This part ties two castors to a robot's drive frame and carries the electronics. Datum: midway between the castor stems, on its underside; x points away from the drive wheels.

- M12 stems: (0, ±84).
- Drive frame: top 53.5 lower; M6 screws come up at (-114, ±88).
- Locating pins, 4 mm: (-25, ±40).
- Controller posts: (-48, 0), (-48, ±58), (16, ±64).
- Power board posts: 16 x 76 rectangle round (-83, 0).
- M3 fixings: cooling bar (-48, ±40); resistor (-38.2, -90.7), (-77.9, -69.3); adapter (-23, 82.5), (-79, 82.5).
- Cables run along both sides.

Room: y ±101, x up to 23. A battery stands beyond x -104, within y ±71.

Each castor pushes up with 105 N, 33 behind its stem, and twice that in jolts; the plastic shell shares this load. Indoors, 500 a year.

One 3 mm sheet of 5052-H32, laser-cut and folded, does all of this without welds. The alloy takes the 3 mm bend radius.

The sides fold up into beams 28 high, which stiffen the plate. Each beam runs on past the plate's edge and down beside the battery as a leg, 18 wide, whose foot turns in onto the drive frame. Holes of 8.7 in the feet take press-in M6 nuts for the screws from below. These holes end 2 mm from the feet's bends, and the resistor's hole at (-38.2, -90.7) as near to the side's, so folding would pull them out of round if the laser cut them to size. It cuts these three 1 mm small, at 7.7 and 2, and they are drilled to 8.7 and 3 after folding, from below, where no beam is in the drill's way. The model shows the finished part, so the flat pattern for the laser is given the small holes.

Taken alone, a leg sees 105 x 147 = 15 N m. Its section is 3 x 18² / 6 = 162 mm³, so the stress is 95 MPa, half the alloy's yield. A jolt that doubles the load uses up that margin, so the shell's share matters; this is to be tested.

The foot is weaker than the leg. The same 15 N m twists its 18 x 3 strip between leg and nut, with about 15 400 / (0.3 x 18 x 3²) = 317 MPa in shear, where the alloy yields at some 110. So the shell must take at least 66% of the steady load and 83% of a jolt, and the test must show that it does.

Press-in posts and studs carry the boards and modules. A small hole in each beam takes a cable tie.

CAD program (build123d, mm):

```python
"""Castor plate. The origin lies on the underside, 105 from the line between the castor stems, toward the drive wheels: x here is the brief's x + 105."""

from build123d import *

CASTOR_X, CASTOR_Y = 105, 84
LEDGE_Z = 120
FLOOR_Z = 62.5
WALL = 3
M3_CLEAR = 3.4
STEM_HOLE_D = 12.5
PILOT_HOLE_D = 4.5
LEDGE_PILOT_AT = (80, 40)
DRIVE_PLATE_T = 4
PLATE_CORNER_R = 6
FOOT_SCREW_Y = 88
CASTOR_PLATE_X, CASTOR_PLATE_W, CASTOR_PLATE_T = (8, 127), 201, 3
CASTOR_FLANGE_H, CASTOR_BEND_R = 28, 3  # its sides are folded up into beams
LEG_X, LEG_RELIEF, LEG_SHOULDER_X, FOOT_Y = (-18, 0), 2, -6, 79  # each beam stands on the drive plate by a leg
CLINCH_HOLE_D = 8.7  # finished; close to the feet's bends, so laser-cut at 7.7 and drilled after folding
STANDOFF_D = 4.2
MODULE_STUD_D = 3  # finished; the resistor's hole close to the side's bend is laser-cut at 2 and drilled after folding
TIE_X = -1
TIE_LOOP = 13
TIE_T = 1
TIE_HOLE_D = 3.2
CONTROLLER_X = 83
POWER_X = 22
POWER_HOLES = (16, 76)
FET_X = -26
CONTROLLER_HOLES = [(FET_X, -58), (FET_X, 0), (FET_X, 58), (38, -64), (38, 64)]  # the three in a row draw the controller down toward the cooling bar
HEAT_BAR_PITCH = 80
ADAPTER_AT = (54, 82.5)
ADAPTER_PITCH = 56
RESISTOR_AT = (47, -80)
RESISTOR_PITCH = (39.7, 21.4)
DRIVE_PLATE_Z, CASTOR_PLATE_Z = FLOOR_Z + WALL, LEDGE_Z + WALL
DRIVE_TOP = DRIVE_PLATE_Z + DRIVE_PLATE_T


def grid(x, y, pitch_x, pitch_y):
    return sorted({(x + i * pitch_x / 2, y + j * pitch_y / 2) for i in (-1, 1) for j in (-1, 1)})


def both_sides(x, y):
    return grid(x, 0, 0, 2 * y)


FOOT_SCREWS = grid(sum(LEG_X) / 2, 0, 0, 2 * FOOT_SCREW_Y)
LEDGE_PILOTS = both_sides(*LEDGE_PILOT_AT)
TIE_HOLE = (TIE_X, CASTOR_FLANGE_H - TIE_LOOP - TIE_T / 2)
POWER_STANDOFFS = grid(POWER_X, 0, *POWER_HOLES)
CONTROLLER_STANDOFFS = [(CONTROLLER_X + x, y) for x, y in CONTROLLER_HOLES]
STANDOFFS = POWER_STANDOFFS + CONTROLLER_STANDOFFS
STEMS = grid(CASTOR_X, 0, 0, 2 * CASTOR_Y)
HEAT_BAR_SCREWS = grid(CONTROLLER_X + FET_X, 0, 0, HEAT_BAR_PITCH)
RESISTOR_EARS = [(k * RESISTOR_PITCH[0] / 2, -k * RESISTOR_PITCH[1] / 2) for k in (-1, 1)]
MODULE_STUDS = [(RESISTOR_AT[0] + x, RESISTOR_AT[1] + y) for x, y in RESISTOR_EARS] + grid(*ADAPTER_AT, ADAPTER_PITCH, 0)


def holes(places, d):
    with BuildSketch() as circles:
        with Locations(*places):
            Circle(d / 2)
    return circles.sketch


CASTOR_SETBACK, FOOT_Z = CASTOR_BEND_R + CASTOR_PLATE_T, DRIVE_TOP - CASTOR_PLATE_Z


def castor_beam():
    """One folded-up side of the castor plate with its leg, between the two bends: x along the body, y up from the plate's underside."""
    (front, back), (toe, heel), ankle, relief = CASTOR_PLATE_X, LEG_X, FOOT_Z + CASTOR_SETBACK, CASTOR_SETBACK + LEG_RELIEF
    with BuildSketch() as beam:
        Polygon((back, CASTOR_SETBACK), (back, CASTOR_FLANGE_H), (LEG_SHOULDER_X, CASTOR_FLANGE_H), (toe, CASTOR_FLANGE_H - LEG_SHOULDER_X + toe), (toe, ankle), (heel, ankle), (heel, relief), (front, relief),
                (front, CASTOR_SETBACK), align=None)
        fillet([v for v in beam.vertices() if abs(v.Y - relief) < 0.1], LEG_RELIEF)
        fillet([v for v in beam.vertices() if v.Y > CASTOR_FLANGE_H - 0.1 or v.X < toe + 0.1 and v.Y > 0], PLATE_CORNER_R)
    return beam.sketch


def castor_fold(x, start_y, z):
    """A flat from start_y outward and the bend at its end, as a section at x."""
    tangent = CASTOR_PLATE_W / 2 - CASTOR_SETBACK
    with BuildSketch(Plane.YZ.offset(x)) as fold:
        with Locations((tangent, z + CASTOR_SETBACK)):
            Circle(CASTOR_SETBACK)
            Circle(CASTOR_BEND_R, mode=Mode.SUBTRACT)
            Rectangle(CASTOR_SETBACK, CASTOR_SETBACK, align=(Align.MIN, Align.MAX), mode=Mode.INTERSECT)
        with Locations((start_y, z)):
            Rectangle(tangent - start_y, CASTOR_PLATE_T, align=(Align.MIN, Align.MIN))
    return fold.sketch


with BuildPart() as plate:
    extrude(castor_fold(CASTOR_PLATE_X[0], 0, 0), amount=CASTOR_PLATE_X[1] - CASTOR_PLATE_X[0], dir=(1, 0, 0))
    extrude(Plane.XZ.offset(-CASTOR_PLATE_W / 2) * castor_beam(), amount=CASTOR_PLATE_T, dir=(0, -1, 0))
    extrude(Plane.XZ.offset(-CASTOR_PLATE_W / 2) * holes([TIE_HOLE], TIE_HOLE_D), amount=CASTOR_PLATE_T, dir=(0, -1, 0), mode=Mode.SUBTRACT)
    extrude(castor_fold(LEG_X[0], FOOT_Y, FOOT_Z), amount=LEG_X[1] - LEG_X[0], dir=(1, 0, 0))
    mirror(about=Plane.XZ)
    with BuildSketch():
        for places, d in ((STEMS, STEM_HOLE_D), (STANDOFFS, STANDOFF_D), (HEAT_BAR_SCREWS, M3_CLEAR), (MODULE_STUDS, MODULE_STUD_D), (LEDGE_PILOTS, PILOT_HOLE_D)):
            add(holes(places, d))
    with BuildSketch(Plane.XY.offset(FOOT_Z)):
        add(holes(FOOT_SCREWS, CLINCH_HOLE_D))
    extrude(amount=CASTOR_PLATE_T, mode=Mode.SUBTRACT)

result = plate.part
```
